When the robot backs into its dock, a sprung pin presses on this piece with 10 N and charges the battery at 42 V and 4 A. The robot may stop 15 mm off sideways and 8 mm off in height, and the pin must still land.

Datum: the pin's ideal point, x away from the robot's centreline. The piece lies on an insulating wall 4 mm thick. At x +12 the wall has a 4.5 mm hole. From x −18.5 to 2.5 it has a round-ended slot 13 wide, where an M4 ring terminal centred at x −12 reaches the back of the piece. A rim round the seat is 1 mm high, and the pin must never rest on that.

Room is 50 wide and 28 high. Rain, road salt and daily rubbing are normal. Two per robot, 200 a year.

The landing error sets the size. A plate of 44 × 24 mm reaches 22 mm sideways and 12 mm up and down, which leaves 7 and 4 mm for the pin's own tip. It is 2 mm thick, so it stands 1 mm above the rim and the pin meets metal first.

Brass carries 4 A without effort and takes nickel well, which guards it against salt and rubbing. The outline is laser cut with 2 mm corners, then tumbled so that no burr catches the pin.

Two 4 mm holes, 24 apart, take pressed-in studs that end flush with the face. The outer stud goes through the wall and holds the plate. The inner one clamps the terminal straight on the brass, so the current doesn't depend on a joint squeezed through plastic.

The model, in CadQuery:

```python
"""Charge contact. Two flush studs: one holds the plate, the other's nut clamps the lug straight on the brass"""

import cadquery as cq

CONTACT = (44, 24)
STUD_X = 12
THIN_T = 2

result = (
    cq.Workplane("XY")
    .rect(*CONTACT)
    .extrude(THIN_T)
    .edges("|Z")
    .fillet(2)
    .faces(">Z")
    .workplane()
    .pushPoints([(-STUD_X, 0), (STUD_X, 0)])
    .hole(4)
)
```
